Two of these, side by side and 33 mm apart, guide the slide that pulls the finger tendons inside a forearm prosthesis, where every gram hangs on the wearer's stump. Measured along the forearm from the elbow axis, a bracket from 114.5 to 118 mm has a 4.2 mm through hole, and a blind 4.2 mm seat runs from 214 to 219 mm; the slide has two lugs with 4.4 mm holes, 59 mm apart, and the rear one is centred between 130 and 149 mm. The lugs press sideways with up to 45 N each, in opposite directions; 400 pieces a year go in from the elbow end, must not work back out, and have to come out again for service.

The holes call for 4 mm, so what remains is strength, mass and how it stays in. With the lugs at the wrist end of their travel, the couple of 45 N × 59 mm over about 100 mm between supports bends the rod with 0.87 N m. On a 4 mm section that is 140 MPa, which 7075-T6 carries easily. At 107 mm long it weighs under 4 g, and steel would weigh almost three times that.

The rod is cut from ground bar, so its running surface needs no turning. Both ends get a 0.5 mm chamfer to find their seats. The blind seat stops it forward. A 3.2 mm groove, 0.2 mm ahead of the bracket, takes an E-clip that stops it backward and pulls off for service. The groove lies close to a support, where there is little bending.

The model, in build123d:

```python
"""Guide rod."""

from build123d import *

CHAMFER = 0.5
CLIP_GROOVE_D = 3.2
CLIP_GROOVE_W = 0.7
BRACKET_X = (114.5, 118)
ROD_D = 4
ROD_X = (112, 219)
ROD_PLAY = 0.2
ROD_CLIP_X = BRACKET_X[1] + ROD_PLAY


def turned(profile, place=Location()):
    """The profile of (radius, height) revolved about the Z of place."""
    with BuildPart() as part:
        with BuildSketch(Plane.XZ):
            Polygon(*profile, align=None)
        revolve(axis=Axis.Z)
    return place * part.part


def rod(d, low, high, place=Location(), bore=0):
    return turned([(bore / 2, low), (d / 2, low), (d / 2, high), (bore / 2, high)], place)


def cut(*tools):
    for tool in tools:
        add(tool, mode=Mode.SUBTRACT)


with BuildPart() as guide:
    add(rod(ROD_D, *ROD_X))
    chamfer(guide.edges().filter_by(GeomType.CIRCLE), CHAMFER)
    cut(rod(2 * ROD_D, ROD_CLIP_X, ROD_CLIP_X + CLIP_GROOVE_W, bore=CLIP_GROOVE_D))

result = guide.part
```
